Requirements for the shelf that carries a drone's power and radio units. Datum: x aft from the nose, y right of centre; top face at z 409; in mm.

- It fits between frame faces at x 434 and 718. Each frame is 4 thick, with two slots 30.2 × 4.2 at y ±105.
- A leg frame's two tabs, 20 × 4, come up from below at x 590, y ±45.
- M3 tee nuts, 4.2 barrel, at (451, 80), (549, 136), (451, −136), (569, −80), (447, −32), (497, 32), (524, −29), (596, −7), (614, −84), (706, −44), (516, −62), (564, −48), (567, 74), (599, 142), (551, 16), (609, 48).
- Circuit board: four M3, 80 × 60, about (655, 108). Bus bar: two M4 at x 590 and 706, y −120.
- Ten leads pass at (524, 36).
- Load: 2 kg at 3.8 g, 75 N. Units reach from y −142 to 148.

With 75 N spread over a shelf held at both ends and by the leg frame, 4 mm birch plywood is ample. It insulates, bonds well with epoxy, and comes off the laser with every hole in place.

The deck is 304 mm wide, which leaves 4 mm beyond the outermost unit. It is 0.1 mm short of each frame face for glue. Two 30 mm tabs at each end enter the frames' slots, so the deck sets the frames' distance while the epoxy cures. Two slots, 4.2 × 20.2 mm, take the leg frame's tabs and tie it to the deck.

Tee-nut holes are 4.4 mm, a bonding fit on the 4.2 mm barrels, so the units can be unscrewed from above with nobody reaching underneath. Board and bus bar get plain clearance holes of 3.4 and 4.5 mm. A 30 mm hole passes the ten leads in a ring.

The part in CadQuery (millimetres):

```python
"""Avionics deck. x and y are the brief's; z 0 is the middle of the plywood, at the brief's z 407."""

import cadquery as cq

BOND, PLAY = 0.1, 0.2  # the epoxy line, and the play of a tab in its slot
PLY = 4
CLEAR = {3: 3.4, 4: 4.5, 5: 5.5, 6: 6.6}  # clearance holes by thread
FRAMES = [(182, 385), (432, 420), (720, 466.5), (1170, 446)]
DECK_Z = 409
FLOOR_Z = 370
DECK_TAB = 105
TAB = 30
BOARD_AT = (655, 108)
BOARD_HOLES = (80, 60)
BAR_X = 648
BAR_Y = -120
BAR_FEET = 116
DECK_HOLE = (524, 36)
DECK_HOLE_D = 30
FOOT_BOLT_IN = 6
TEE_NUT = 4.2
EQUIPMENT = {
    "Radio": (500, 108, DECK_Z, 110, 68, 36), "Power unit": (510, -108, DECK_Z, 130, 68, 44),
    "Contactor": (472, 0, DECK_Z, 62, 76, 70), "Main fuse": (560, -18, DECK_Z, 84, 34, 30), "Fuse block": (660, -64, DECK_Z, 104, 52, 32),
    "Charge fuse": (540, -55, DECK_Z, 60, 26, 22), "Branch fuse block": (583, 108, DECK_Z, 44, 80, 22),
    "Satellite receiver": (580, 32, DECK_Z, 70, 44, 18), "Engine controller": (1232, 40, FLOOR_Z, 90, 62, 24),
    "Ignition unit": (1335, 40, FLOOR_Z, 80, 58, 28), "Fuel filter": (1215, -45, FLOOR_Z, 50, 44, 28),
    "Fuel pump": (1292, -45, FLOOR_Z, 64, 52, 36), "Fuel regulator": (1365, -45, FLOOR_Z, 40, 48, 32),
}
LEG_X = (690, 1200)
CHEEK_SPAN = (30, 100)
LEG_FRAMES, LEG_FRAME_TAB = [(-1, DECK_Z, 210, 54), (1, FLOOR_Z, 110, 16)], (45, 20)  # fore or aft of its leg, the floor above, and the window


def corners(long, wide):
    return [(a * long / 2, b * wide / 2) for a in (-1, 1) for b in (-1, 1)]


def diagonal(long, wide):
    return corners(long, wide)[::3]


def foot_holes(name):
    return diagonal(*(size - 2 * FOOT_BOLT_IN for size in EQUIPMENT[name][3:5]))


def equipment_holes(floor):
    return [(x + a, y + b) for name, (x, y, z, *_) in EQUIPMENT.items() if z == floor for a, b in foot_holes(name)]


def leg_frame_x(k):
    return LEG_X[k] + LEG_FRAMES[k][0] * CHEEK_SPAN[1]


start, end = FRAMES[1][0] + PLY / 2, FRAMES[2][0] - PLY / 2
tab_x = (start - PLY / 2 + 0.5, end + PLY / 2 - 0.5)

# the floor between the two frames' faces, with two tabs at each end
deck = (
    cq.Workplane("XY")
    .moveTo((start + end) / 2, 0)
    .rect(end - start - 2 * 0.1, 2 * 152)
    .extrude(PLY / 2, both=True)
    .pushPoints([(x, y) for x in tab_x for y in (-DECK_TAB, DECK_TAB)])
    .rect(PLY + 0.6, TAB)
    .extrude(PLY / 2, both=True)
)

# holes for the tee nuts, the board, the bar and the deck hole, and the slots for the leg frame under it
deck = (
    deck.faces(">Z")
    .workplane(origin=(0, 0, 0))
    .pushPoints(equipment_holes(DECK_Z))
    .hole(TEE_NUT + 2 * BOND)
    .pushPoints([(BOARD_AT[0] + a, BOARD_AT[1] + b) for a, b in corners(*BOARD_HOLES)])
    .hole(CLEAR[3])
    .pushPoints([(BAR_X + a * BAR_FEET / 2, BAR_Y) for a in (-1, 1)])
    .hole(CLEAR[4])
    .pushPoints([DECK_HOLE])
    .hole(DECK_HOLE_D)
    .pushPoints([(leg_frame_x(0), a * LEG_FRAME_TAB[0]) for a in (-1, 1)])
    .rect(PLY + PLAY, LEG_FRAME_TAB[1] + PLAY)
    .cutThruAll()
)

result = deck
```
